A fixed, hollow post carries gas from a block to a gauge, and a hand nut swivels on it. Heights in mm from the block's face.

- Block: M14 x 1 port, countersunk, tapped to -17.5; flat floor at -19, sealed by a 6 x 1.5 O-ring
- Nut's bush: bore 13.98, 33 to 39, passed over the root; flange pulls up at 39, inside a 22.5 opening
- Nut's insert: lower end at 43, 0.5 float wanted; bore 14 up to 49.1, sealed by an 11.5 x 1.5 O-ring; bore 11.8 above
- Gauge: flat face 9.5 across stops at 51.4, on a 5.5 x 1.5 O-ring; spigot 5 x 2
- One in five holds a 5.02 filter cup, 30 long, in its lower end; room to -42
- Tightened to 15 N·m, nut in place
- 300 bar proof; nut pulls 4.6 kN; 250 N sideways at 71
- 2,500 a year

Everything here is round except the spanner grip, so I turn it from 304 bar in two chuckings and mill two flats 12 apart, below the nut.

The shank is 13.95, a running fit in the bush. The M14 thread, drawn nominal, is cut on that diameter, so the root passes. A plain 12.5 tail spans the tap's lead and bears on the port floor.

The head is 3.5 thick, which leaves the 0.5 float between 39 and 43. Above it, an 11.6 groove squeezes the swivel ring by a fifth in the 14 bore. The 11.2 nose clears the 11.8 bore.

Both end recesses are 1.2 deep and undercut, so their rings stay captive. The nose wall is thinnest there, 1.0 mm, at about 154 N/mm² at proof. Behind the recesses lie room for the spigot and a 5 mm filter seat. Every stem gets the seat, so all are alike.

The knock puts about 87 N/mm² on the thread root.

The part in FreeCAD (millimetres):

```python
"""Stem."""

import FreeCAD as App
import Part
from FreeCAD import Vector

ROOT_D = 14
ROOT_PITCH = 1
RECESS_DEPTH, LIP_H, UNDERCUT = 1.2, 0.2, 0.6  # half dovetail at each end of a stem; it squeezes its ring by a fifth
FACE_LIP_D, ROOT_LIP_D = 8, 8.5  # the lips close over the rings and keep them captive
BORE = 4  # right through the stem
EDGE = 0.5
PORT_DEPTH = 19
STEM_D, NUT_Z = 14, 41
SHANK_D = 13.95  # 14 d8: runs in the bush once that is pressed in
FLATS, FLAT_Z, FLAT_L = 12, 10, 12
HEAD_D, HEAD_Z, HEAD_H = 21, 39, 3.5  # keeps the nut captive
JOURNAL_D, JOURNAL_TOP = 13.85, 48  # stands in the insert's seal bore
GROOVE_D, GROOVE_Z, GROOVE_W = 11.6, 45, 2  # of the swivel ring
NOSE_D = 11.2  # stands inside the G1/4 core
TAIL_D = 12.5
ROOT_THREAD_END = -15
SPIGOT_D, SPIGOT_DEPTH = 5.3, 3  # takes the 5 x 2 spigot of an EN 837 gauge
FILTER_SEAT_D, FILTER_SEAT_DEPTH = 5, 7.5  # in the tail
NUT_H = 18
BOSS_H = 3
SPOT_DEPTH = 0.4
NOSE_DEPTH = 10.2
STEM_TOP = NUT_Z + NUT_H + BOSS_H - SPOT_DEPTH - NOSE_DEPTH

# half section as (radius, z): up the outside, then down the bore
profile = [
    (TAIL_D / 2 - EDGE / 2, -PORT_DEPTH),
    (TAIL_D / 2, -PORT_DEPTH + EDGE / 2),
    (TAIL_D / 2, ROOT_THREAD_END),
    (ROOT_D / 2 - 0.7 * ROOT_PITCH, ROOT_THREAD_END),
    (ROOT_D / 2, ROOT_THREAD_END + 0.7 * ROOT_PITCH),
    (ROOT_D / 2, 0),
    (SHANK_D / 2, 0),
    (SHANK_D / 2, HEAD_Z),
    (HEAD_D / 2 - EDGE, HEAD_Z),
    (HEAD_D / 2, HEAD_Z + EDGE),
    (HEAD_D / 2, HEAD_Z + HEAD_H - EDGE),
    (HEAD_D / 2 - EDGE, HEAD_Z + HEAD_H),
    (JOURNAL_D / 2, HEAD_Z + HEAD_H),
    (JOURNAL_D / 2, GROOVE_Z),
    (GROOVE_D / 2, GROOVE_Z),
    (GROOVE_D / 2, GROOVE_Z + GROOVE_W),
    (JOURNAL_D / 2, GROOVE_Z + GROOVE_W),
    (JOURNAL_D / 2, JOURNAL_TOP - EDGE / 2),
    (JOURNAL_D / 2 - EDGE / 2, JOURNAL_TOP),
    (NOSE_D / 2, JOURNAL_TOP),
    (NOSE_D / 2, STEM_TOP - EDGE / 2),
    (NOSE_D / 2 - EDGE / 2, STEM_TOP),
    # ring recesses, with the spigot's room and the filter's seat behind them
    (FACE_LIP_D / 2, STEM_TOP),
    (FACE_LIP_D / 2, STEM_TOP - LIP_H),
    (FACE_LIP_D / 2 + UNDERCUT, STEM_TOP - RECESS_DEPTH),
    (SPIGOT_D / 2, STEM_TOP - RECESS_DEPTH),
    (SPIGOT_D / 2, STEM_TOP - SPIGOT_DEPTH),
    (BORE / 2, STEM_TOP - SPIGOT_DEPTH),
    (BORE / 2, -PORT_DEPTH + FILTER_SEAT_DEPTH),
    (FILTER_SEAT_D / 2, -PORT_DEPTH + FILTER_SEAT_DEPTH),
    (FILTER_SEAT_D / 2, -PORT_DEPTH + RECESS_DEPTH),
    (ROOT_LIP_D / 2 + UNDERCUT, -PORT_DEPTH + RECESS_DEPTH),
    (ROOT_LIP_D / 2, -PORT_DEPTH + LIP_H),
    (ROOT_LIP_D / 2, -PORT_DEPTH),
]
points = [Vector(r, 0, z) for r, z in profile]
section = Part.Face(Part.makePolygon(points + points[:1]))
stem = section.revolve(Vector(0, 0, 0), Vector(0, 0, 1), 360)

# spanner flats
for x in (FLATS / 2, -FLATS / 2 - STEM_D):
    stem = stem.cut(Part.makeBox(STEM_D, 2 * STEM_D, FLAT_L, Vector(x, -STEM_D, FLAT_Z)))

result = stem
Part.show(result)
```
